Two of these run along the top frame of a gantry, front and rear; together with three crossmembers they carry its beam. Measure everything from the frame's left end.

The frame is 3,000 mm long over its end caps, which are 3 mm thick. Legs support the member from below at 1,150 and 2,950 mm, and a brace from the left leg meets it at 345 mm. Crossmembers of 100 mm square tube join its inner face at 50, 2,690 and 2,950 mm, with their tops flush with this member's.

The left crossmember hands it up to 800 N when the loaded carriage is at that end. The beam should sink less than 2.5 mm there, even if the brace has worked loose. Dust must not collect inside. We make 120 a year, and steel comes in 6 m bars.

Crossmembers of 100 mm tube that lie flush are joined best to a tube of the same size, so this is S235 square tube, 100 x 4 mm.

Without the brace, the load hangs 1,100 mm beyond the left leg, and the right leg is 1,800 mm further on. With I = 2.3e6 mm⁴, and the legs taken as plain supports, the end then sinks 800 x 1,100² x 2,900 / (3 x 206,000 x 2.3e6) = 2.0 mm, at about 19 MPa. With the brace it is far less, so a thicker wall would only add mass.

It is sawn to 2,994 mm, which leaves room for the two caps. Two lengths take 5,988 mm, so a 6 m bar gives both with 12 mm for the saw.

The caps close the tube, and air must escape while they are welded. A 6 mm vent is drilled 200 mm from the tube's left end, so 203 mm from the frame's, on the underside, where no dust falls in. Powder coating follows the welding.

The model, in build123d:

```python
"""Long member. Its origin is on the tube's axis at the sawn left end, 3 mm in from the frame's left end; x runs right and z up."""

from build123d import *

RIGHT = (1, 0, 0)
BACK = (0, 1, 0)
DOWN = (0, 0, -1)
UP = (0, 0, 1)
TUBE, TUBE_WALL, TUBE_R = 100, 4, 8
FRAME_L = 3000
CAP_T = 3
HOLES = []  # the machined holes of the pieces built so far


def at(point, z=UP, x=None):
    """A place whose own z and x axes point these ways."""
    return Plane(origin=point, z_dir=z, x_dir=x or (BACK if abs(Vector(z).X) > 0.9 else RIGHT)).location


def boss(points, d, height, way=UP, mode=Mode.ADD):
    with Locations(*[at(p, way) for p in points]):
        Cylinder(d / 2, height, align=(Align.CENTER, Align.CENTER, Align.MIN), mode=mode)


def pierce(points, d, depth, way=DOWN):
    boss(points, d, depth, way, Mode.SUBTRACT)


def drill(points, d, depth, way=DOWN, blind=False, counterbore=None, countersink=None, **finish):
    pierce(points, d, depth, way)
    with Locations(*[at(p, way) for p in points]):
        if counterbore:
            Cylinder(counterbore[0] / 2, counterbore[1], align=(Align.CENTER, Align.CENTER, Align.MIN), mode=Mode.SUBTRACT)
        if countersink:
            Cone(countersink / 2, d / 2, (countersink - d) / 2, align=(Align.CENTER, Align.CENTER, Align.MIN), mode=Mode.SUBTRACT)
    HOLES.extend(dict(at=tuple(p), along=way, d=d, depth=depth, blind=blind, counterbore=counterbore, countersink=countersink, **finish) for p in points)


def square_tube(size, wall, r, plane=Plane.YZ):
    with BuildSketch(plane) as section:
        RectangleRounded(size, size, r)
        RectangleRounded(size - 2 * wall, size - 2 * wall, r - wall, mode=Mode.SUBTRACT)
    return section.sketch


with BuildPart() as member:
    extrude(square_tube(TUBE, TUBE_WALL, TUBE_R), amount=FRAME_L - 2 * CAP_T)
    drill([(2 * TUBE, 0, -TUBE / 2)], 6, TUBE_WALL, UP)  # vent

result = member.part
```
